Outer skin for the right-hand cargo door of a delivery cart. Measure from the front lower corner of the body opening.

- The opening is 512 mm long, up to the plane of the cart's back, and 324 mm high. Its front lower corner has a 15 mm radius. The side is flat here, and the door must lie flush with it, with even 3 mm gaps at front, top and bottom.
- At the rear the door must turn the corner toward the back panel, so that no raw edge faces sideways.
- An aluminium inner panel carries the hinge arms and the lock's striker. Its face lies 4.5 mm inside the body's surface, and the skin is bonded to it.
- A finger pocket plugs in from behind: 18.6 × 83.6 mm, upright, centred 469 mm back and 175.5 mm up.
- Sun, rain, scuffs; painted.
- 100 a year.

The side is flat, so the door needs no forming tool. I rout it from 3 mm ASA sheet, which stands sun, and bend one lip hot over a simple form. A laser would melt the edges and drive poisonous fumes out of ASA. The 3 mm leaves 1.5 mm before the inner panel for a foam bond that can give as the plastic expands.

The skin is 509 mm long and 318 mm high, which leaves the 3 mm gaps. Its lower front corner has a 12 mm radius, so the gap stays even round the opening's 15 mm corner.

The rear 8 mm turns in at 45°. This carries the surface round to the cart's back, hides the cut edge and stiffens the side that people pull. The bend has a 3 mm inside radius, equal to the sheet's thickness.

A 19 × 84 mm hole takes the pocket's plug with 0.2 mm of play on each side, enough for glue. The hole is cut with the outline, before bending.

CAD program (FreeCAD, mm):

```python
"""Right door. x points to the cart's left, y to its back and z up. The opening's front lower corner lies at (-250, -186, 351.5)."""

import math
import FreeCAD as App
import Part
from FreeCAD import Vector

BODY_X = 250
BACK_Y = 326
SKIN = 3
GAP = 3
SEAM_Y, SEAM_Z, SILL_Z, DOOR_LIP = -184.5, 674, 353, 8
HANDLE_AT, HANDLE_W, HANDLE_H = (283, 527), 17, 82
DOOR_R = 12


def edges_at(shape, point):
    """The edges whose middle lies at a point."""
    return [e for e in shape.Edges if e.CenterOfMass.distanceToPoint(point) < 1e-3]


def door_section(z, skin=SKIN):
    """The door seen from above, from its front edge: flat, then a lip turned in by 45 degrees."""
    corner, mitre = BACK_Y - DOOR_LIP, skin * math.tan(math.radians(22.5))
    end = Vector(-BODY_X + DOOR_LIP, BACK_Y, z)
    return [Vector(-BODY_X, SEAM_Y + GAP / 2, z), Vector(-BODY_X, corner, z), end, end + Vector(skin / 2 ** 0.5, -skin / 2 ** 0.5, 0),
            Vector(-BODY_X + skin, corner - mitre, z), Vector(-BODY_X + skin, SEAM_Y + GAP / 2, z)]


def make_right_door():
    low, high, front = SILL_Z + GAP / 2, SEAM_Z - GAP / 2, SEAM_Y + GAP / 2
    points = door_section(low)
    door = Part.Face(Part.makePolygon(points + points[:1])).extrude(Vector(0, 0, high - low))

    # bend between the flat and the lip, outside and inside
    half_height = Vector(0, 0, (high - low) / 2)
    door = door.makeFillet(2 * SKIN, edges_at(door, points[1] + half_height))
    door = door.makeFillet(SKIN, edges_at(door, points[4] + half_height))

    # front lower corner
    door = door.makeFillet(DOOR_R, edges_at(door, Vector(-BODY_X + SKIN / 2, front, low)))

    # handle opening
    w, h = HANDLE_W + 2, HANDLE_H + 2
    handle = Part.makeBox(SKIN + 2, w, h, Vector(-BODY_X - 1, HANDLE_AT[0] - w / 2, HANDLE_AT[1] - h / 2))
    handle = handle.makeFillet(2, [e for e in handle.Edges if e.BoundBox.XLength > 1])
    return door.cut(handle)


result = make_right_door()
Part.show(result)
```
